We need the contact that ends the row of AA cells and takes a battery lead. One sits at a plus pole, the other carries a conical spring for a minus pole; both are the same piece. 200,000 a year.

Datum is the battery bay's floor, at the end wall. The cell's axis is 7.3 mm above it. The spring's base is 9.8 mm across and is soldered on. At the plus pole two ribs leave a channel 6 mm wide. The floor is 1.5 mm thick and has a slit along the wall, 0.3 × 4.8 mm, widened to 1.0 mm over its middle 2.2 mm. Under the floor a lug backs the slit from 1.5 to 5.5 mm down. A moving shaft passes below, so stay within 9.2 mm of the datum.

The cell presses with up to 4.6 N. Current is 1.3 A at most. The contact must stay upright in an empty bay and not pull out with the lead, a 28 AWG wire.

A flat strip that must spring into place and take solder suits 0.2 mm stainless spring steel, stamped and nickel-plated. The plate is 5.6 mm wide, which leaves 0.2 mm each side in the 6 mm channel. It stands 13.8 mm high, so the spring's base, which reaches 12.2 mm, has metal above and below to be soldered to.

The tail is 4.6 mm wide for the 4.8 mm slit and 8.9 mm long. Its back lies against the lug, which keeps the plate upright without a cell. A barb 1.8 mm wide is cut from the tail and bent out by 1.2 mm. It flexes through the wide part of the slit and springs out just under the floor, so the contact cannot come up. A pull on the lead is stopped by the plate, which is wider than the slit. The lead goes through a 1.2 mm hole near the tail's end. The free corners are rounded to 0.6 mm.

CAD program (CadQuery, mm):

```python
"""End contact."""

import math
import cadquery as cq

CONTACT_T, CONTACT_W, CONTACT_H, CONTACT_R, TAIL_W, TAIL_L, TAIL_HOLE, CONTACT_GAP = 0.2, 5.6, 13.8, 0.6, 4.6, 8.9, (1.2, -7.7), 0.6
BARB_W = 1.8
BARB_ROOT = -6.3
BARB_L = 4.8
BARB_OUT = 1.2
BARB_ANGLE = math.degrees(math.asin(BARB_OUT / BARB_L))
step_from = lambda at, reach, angle: (at[0] + reach * math.cos(math.radians(angle)), at[1] + reach * math.sin(math.radians(angle)))

tip = step_from((BARB_ROOT, CONTACT_T), BARB_L, BARB_ANGLE)

plate = cq.Workplane("XY").box(CONTACT_W, CONTACT_H, CONTACT_T, centered=(True, False, False))
tail = (
    cq.Workplane("XY", origin=(0, -TAIL_L, 0))
    .box(TAIL_W, TAIL_L, CONTACT_T, centered=(True, False, False))
)
hole = cq.Workplane("XY", origin=(0, TAIL_HOLE[1], 0)).circle(TAIL_HOLE[0] / 2).extrude(CONTACT_T)
window = (
    cq.Workplane("XY", origin=(0, BARB_ROOT, 0))
    .box(BARB_W + 2 * CONTACT_GAP, BARB_L + CONTACT_GAP, CONTACT_T, centered=(True, False, False))
)
barb = (
    cq.Workplane("YZ")
    .polyline([(BARB_ROOT, CONTACT_T), (BARB_ROOT, 0), step_from(tip, CONTACT_T, BARB_ANGLE - 90), tip])
    .close()
    .extrude(BARB_W / 2, both=True)
)

result = (
    plate.union(tail)
    .faces("<Y or >Y").edges("|Z").fillet(CONTACT_R)
    .cut(hole)
    .cut(window)
    .union(barb)
)
```
